A free-running roller supports the upper run of a robot's rubber track. Its fixed axle spans two side plates and also keeps them apart. Distances run outward from the inner plate's face.

- Inner plate at 0, outer plate at 146.2 mm, each with a 6.6 mm hole on the axis.
- Two ball bearings, bore 12 mm, inner rings 18.4 mm in outside diameter; their outward faces lie at 63.7 and 120.8 mm. A tube between them is already provided.
- A loose sleeve, bore 12.1 mm, fills the space from 120.8 mm to the outer plate.
- Rings, tube and sleeve must be clamped firmly when the outer plate is screwed on.
- Load: the whole 2.4 kg belt jolted at 5 g, 120 N at the roller's middle.
- Roller and bearings go on from the outer end.
- Slush. Two a year.

Loaded in the middle of the roller, the axle sees 120 x 92.2 x 54 / 146.2 = 4,090 N mm. On a 12 mm diameter that is 24 MPa, so 6061-T6 is ample and steel would only add weight.

I turn it from 17.46 mm bar and leave the first 63.7 mm at full size. That length spaces the roller from the inner plate, and its shoulder stops the first bearing. Being under 18.4 mm, it touches only the inner ring. From there the axle is 11.98 mm, so the bearings slide on by hand.

It ends 0.8 mm short of the outer plate. The end screw therefore pulls the plate against the sleeve and clamps the whole stack, rather than bottoming on the axle. Both ends are tapped M6, 17 mm deep, and the corners have 0.5 mm lead-ins. It is anodised against slush.

The model, in FreeCAD:

```python
"""Axle."""

import FreeCAD as App
import Part
from FreeCAD import Vector

PLATE = 4.76
LEAD = 0.5  # lead-in on bores, spigots and shoulders
SLIP = 0.02  # off a shaft that slides into its bore
FRAME_W = 266
TRACK_X = 230
DISC_T = 15.875
STAR_T = 25.4
WHEEL_W = 2 * DISC_T + STAR_T
WHEEL_X = TRACK_X - WHEEL_W / 2
SMALL = (12, 18.4, 32, 10)
INNER_X, OUTER_X = FRAME_W / 2 + PLATE, 284  # the facing sides of the track plates
AXLE_D = 17.462
AXLE_TAP = 17
END_GAP = 0.8  # axles and shafts stop so far short, so that their end screws clamp the rings and sleeves


def rod(d, z0, z1):
    """A round boss or hole from z0 to z1."""
    return Part.makeCylinder(d / 2, z1 - z0, Vector(0, 0, z0))


def stepped(start, *steps, bore=False, lead=LEAD):
    """The (radius, z) line of a stepped shaft or bore from (diameter, end) steps, with a lead-in on each exposed corner."""
    way, line = (1 if bore else -1), []
    for k, (d, end) in enumerate(steps):
        r = d / 2
        first = k == 0 or way * (steps[k - 1][0] - d) > 4 * lead
        last = k == len(steps) - 1 or way * (steps[k + 1][0] - d) > 4 * lead
        line += [(r + way * lead, start), (r, start + lead)] if first else [(r, start)]
        line += [(r, end - lead), (r + way * lead, end)] if last else [(r, end)]
        start = end
    return line


def spun(outside, inside=None):
    """Revolves the section between two (radius, z) lines about Z."""
    inside = inside or [(0, outside[0][1]), (0, outside[-1][1])]
    points = [Vector(r, 0, z) for r, z in [*outside, *reversed(inside)]]
    section = Part.Face(Part.makePolygon(points + points[:1]))
    return section.revolve(Vector(0, 0, 0), Vector(0, 0, 1), 360)


def axle_line(start):
    """A roller's axle that begins at this x."""
    return stepped(0, (AXLE_D, WHEEL_X - start), (SMALL[0] - SLIP, OUTER_X - END_GAP - start))


AXLE_OUTSIDE = axle_line(INNER_X)
line = AXLE_OUTSIDE

length = line[-1][1]
axle = spun(line)
axle = axle.cut(rod(6, 0, AXLE_TAP))
axle = axle.cut(rod(6, length - AXLE_TAP, length))

result = axle
Part.show(result)
```
